A row of meter cabinets shares a 1,200 A service on four level bars, A, B, C and neutral, 87 mm apart. Design our cabinet's length of bar. x runs from the left wall's outer face.

Left: the neighbour's two copper plates, 63.5 mm tall and 8 apart, are flat to x = −4. An M12 bolt already sits through them at −25; its own bar ends at −44. We slide on from the right.

Right: two such plates are held by M10 carriage bolts at x = 511, 16 mm above and below the middle. The next cabinet's bar starts at 531.

Pairs of M8 bolts, 13 mm above and below the middle, tap A, B, C and neutral at x = 277, 361, 445 and 45. No spanner reaches behind.

The bar is pushed endwise through 64.1 x 8.6 mm windows at 100, 238, 403 and 480, with 6 mm of room behind it near its middle. A plate in the left wall, put on over the bar's end, braces it from x = 8 to 22. A fault loads it up or down with 115 N/mm. 8,000 a year.

Copper of 63.5 x 8 mm fills the joint and carries 1,200 / 508 = 2.4 A/mm². Beside a pair of tap holes it is 1,200 / 340 = 3.5, for a few millimetres only.

The neighbour's bolt is already in place, so the left end is an open fork: a slot 14.3 mm wide and 24 deep. It leaves 1.15 mm above and below the bolt and 4 mm along the bar. The fork's tip, at x = −39, laps the plates by 35 mm. On the right, square holes keep the M10 bolts from turning.

The M8 taps need nuts that nobody has to hold, so their holes are 10.5 mm, for self-clinching nuts. Every bar has all four pairs; one piece then serves A, B, C and neutral, and 8,000 a year come off one die.

In a fault the longest span, 165 mm, bends on edge: 115 x 165² / 12 = 261 N m, or 59 MPa through a pair of holes. The bar is tinned for its joints.

The model, in CadQuery:

```python
"""Cross bar. One bar serves all four ways: it has the holes of every riser."""

import cadquery as cq

METER_X = 382
BUS_W = 63.5
BUS_T = 8
FORK_X, FORK_SLOT, FORK_DEPTH = -39, 14.3, 24
BUS_END_X = 526
SPLICE_BOLTS = [(511, -16), (511, 16)]
BLOCK_PITCH = 84
POLE = 21
BLOCKS = [METER_X + k * BLOCK_PITCH for k in (-1, 0, 1)]
LINE_X = [x - POLE for x in BLOCKS]
CLINCH8_HOLE = 10.5
NEUTRAL_X = 45
JOINT_HALF = 13
CROSSINGS = LINE_X + [NEUTRAL_X]


def square_holes(d, depth, places):
    """For the neck of a carriage bolt."""
    return (
        cq.Workplane("XY")
        .pushPoints(places)
        .box(d + 0.5, d + 0.5, depth, centered=(True, True, False))
        .edges("|Z")
        .fillet(0.5)
    )


bar = (
    cq.Workplane("XY")
    .center((BUS_END_X + FORK_X) / 2, 0)
    .box(BUS_END_X - FORK_X, BUS_W, BUS_T, centered=(True, True, False))
    .edges("|Z")
    .fillet(1)
    .faces(">Z")
    .workplane(origin=(0, 0, 0))
    .moveTo(FORK_X, 0)
    .slot2D(2 * FORK_DEPTH, FORK_SLOT)
    .cutThruAll()
    .pushPoints([(x, y) for x in CROSSINGS for y in (-JOINT_HALF, JOINT_HALF)])
    .hole(CLINCH8_HOLE)
    .cut(square_holes(10, BUS_T, SPLICE_BOLTS))
)

result = bar
```
